Floor and sides of a fanless rack case, carrying everything inside. Datum: front bottom centre; x right, y back, z up (mm). The sides' outer faces lie at x ±220, the rear at y 175, the cover's inner faces at y 1.2 and z 42.4; M3 screws hold cover and rear panel through the floor at x ±50, ±150, y 8, 167, through the sides at y 168, z 9.3, 34.3, and from above at (±212,47), (±212,128). The board rests at z 8 on M3 points (-86,18) (-10,18) (50,18) (92,18) (-86,98) (8,72) (92,112) (-203,127) (-175,157) (-60,157) (51,157) (111,141) (164,141), two supplies on 69.85x44.45 patterns about (143,39), (143,95). Rack ears take M4 threads at (y,z) (31.5,9.3), (31.5,34.3), (51.5,34.3), mirrored about y 87.5 except low left; an M4 earth stud goes right at (119,22). Hands press 100 N; air reaches 50 °C; 3,000 yearly.

Everything hangs on this piece, but its shape is simple: a floor with two sides. I fold it from one 1.2 mm galvanised sheet, punched on a turret and bent on a brake, since 3,000 a year would not repay large dies.

The sides turn inward at the top as 13 mm flanges. These stiffen the edges and give the cover a seat at z 42.4, with room for its four M3 nuts. Similar flanges at the front lap behind the cover's face. They start 1.3 mm clear of the floor's bend, so the corners fold without tearing.

Thin sheet holds too little thread, so the threads are pressed-in parts: 4.2 mm holes for M3 nuts and standoffs, 5.4 mm for M4 nuts and 4 mm for the stud. Screws that pass through the floor and sides sit in countersinks, flush with the outside.

With no fan, each side has 50 square vents of 2.6 mm, too small for a finger. They lie between the front and rear ear threads. A rack ear is 60 mm long, though: screwed on by its first two columns of holes, it reaches from y 21.5 to 81.5 and covers 20 of its side's vents, which leaves 30 open. Moved forward onto its last two columns, it ends at y 61.5 and clears them all, so mount it that way where the air is hot.

The model, in CadQuery:

```python
"""Tray."""

import cadquery as cq

W, D, H = 440, 175, 43.6
T, R = 1.2, 1                               # sheet and inside bend radius
BEND = R + T
RELIEF, SEAM = 1.3, 0.2                     # at the ends of flanges, and beside bends
FLANGE = 13                                 # the sides' top and front flanges
FLOOR_HEEL, FLOOR_NOTCH = 11, 2.5
VENT, VENT_PITCH, VENT_COUNT, VENT_AT = 2.6, 5.3, (10, 5), (D / 2, 21)
SINK_M3 = (5.5, 4.1)
CLINCH_M3, CLINCH_M4, STUD_HOLE = 4.2, 5.4, 4   # holes for clinch nuts, standoffs and the stud
LOW, HIGH = SCREW_ROWS = (H / 2 - 12.5, H / 2 + 12.5)
END_SCREW_Y = D - 7
FLOOR_SCREW_XS, FLOOR_SCREW_YS = (-150, -50, 50, 150), (8, D - 8)
FLANGE_SCREWS = [(s * (W / 2 - 8), y) for s in (-1, 1) for y in (47, D - 47)]
STUD_AT = (119, 22)
EAR_Y = 21.5
EAR_HOLES = (10, 30, 50)                    # on its last two columns an ear stands flush with the front, and clears all vents
EAR_SCREWS = [(EAR_Y + EAR_HOLES[k], z) for k, z in ((0, LOW), (0, HIGH), (1, HIGH))]
REAR_NUTS = [(D - y, z) for y, z in EAR_SCREWS]
NUTS = {-1: EAR_SCREWS + REAR_NUTS[1:], 1: EAR_SCREWS + REAR_NUTS}       # the left side has no low rear nut, beside the network jacks
BOARD_HOLES = [(-86, 18), (-10, 18), (50, 18), (92, 18), (-86, 98), (8, 72), (92, 112),
               (-203, 127), (-175, 157), (-60, 157), (51, 157), (111, 141), (164, 141)]
PSU_PITCH = (69.85, 44.45)
PSU_ATS = [(143, 39), (143, 95)]            # 5 or more from each other and from the main board
PSU_HOLES = [(x + i * PSU_PITCH[0] / 2, y + j * PSU_PITCH[1] / 2) for x, y in PSU_ATS for i in (-1, 1) for j in (-1, 1)]
SEATED = (True, False, False)

# Workplanes on the sheet's faces; the left side takes (z, y) and the underside (y, x)
right = cq.Workplane("YZ", origin=(W / 2, 0, 0))
left = cq.Workplane("ZY", origin=(-W / 2, 0, 0))
underside = cq.Workplane("YX")
floor = cq.Workplane("XY", origin=(0, 0, T))
top = cq.Workplane("XY", origin=(0, 0, H - T))

front = T + BEND + SEAM

# Floor, sides and top flanges
tray = (
    cq.Workplane("XY", origin=(0, front, 0))
    .box(W, D - front, H - T, centered=SEATED)
    .edges("|Y").fillet(BEND)
    .faces("|Y").shell(-T)
    .cut(cq.Workplane("XY", origin=(0, front, H - 2 * T)).box(W - 2 * FLANGE, D - front, T, centered=SEATED))
)

# Front flanges
flange = (
    cq.Workplane("XY", origin=(0, 0, BEND + RELIEF))
    .moveTo(W / 2, front)
    .lineTo(W / 2, T + BEND)
    .tangentArcPoint((W / 2 - BEND, T), relative=False)
    .lineTo(W / 2 - FLANGE, T)
    .lineTo(W / 2 - FLANGE, 2 * T)
    .lineTo(W / 2 - BEND, 2 * T)
    .tangentArcPoint((W / 2 - T, T + BEND), relative=False)
    .lineTo(W / 2 - T, front)
    .close()
    .extrude(H - 2 * (BEND + RELIEF))
)
tray = tray.union(flange).union(flange.mirror("YZ"))

# Rear notches
tray = tray.cut(
    cq.Workplane("XY", origin=(0, D - BEND - SEAM, H - T - BEND)).box(W, BEND + SEAM, BEND, centered=SEATED)
).cut(
    cq.Workplane("XY", origin=(0, D - FLOOR_NOTCH, 0)).box(W - 2 * FLOOR_HEEL, FLOOR_NOTCH, T, centered=SEATED)
)

# Vents
tray = tray.cut(
    cq.Workplane("YZ")
    .center(*VENT_AT)
    .rarray(VENT_PITCH, VENT_PITCH, *VENT_COUNT)
    .rect(VENT, VENT)
    .extrude(W / 2, both=True)
)

# Clinch holes
tray = (
    tray
    .copyWorkplane(left).pushPoints([(z, y) for y, z in NUTS[-1]]).hole(CLINCH_M4, T)
    .copyWorkplane(right).pushPoints(NUTS[1]).hole(CLINCH_M4, T)
    .copyWorkplane(right).pushPoints([STUD_AT]).hole(STUD_HOLE, T)
    .copyWorkplane(floor).pushPoints(BOARD_HOLES + PSU_HOLES).hole(CLINCH_M3, T)
    .copyWorkplane(top).pushPoints(FLANGE_SCREWS).hole(CLINCH_M3, T)
)

# Countersinks
sink, hole = SINK_M3
tray = (
    tray
    .copyWorkplane(left).pushPoints([(z, END_SCREW_Y) for z in SCREW_ROWS]).cskHole(hole, sink, 90, depth=T)
    .copyWorkplane(right).pushPoints([(END_SCREW_Y, z) for z in SCREW_ROWS]).cskHole(hole, sink, 90, depth=T)
    .copyWorkplane(underside)
    .pushPoints([(y, x) for x in FLOOR_SCREW_XS for y in FLOOR_SCREW_YS])
    .cskHole(hole, sink, 90, depth=T)
)

result = tray
```
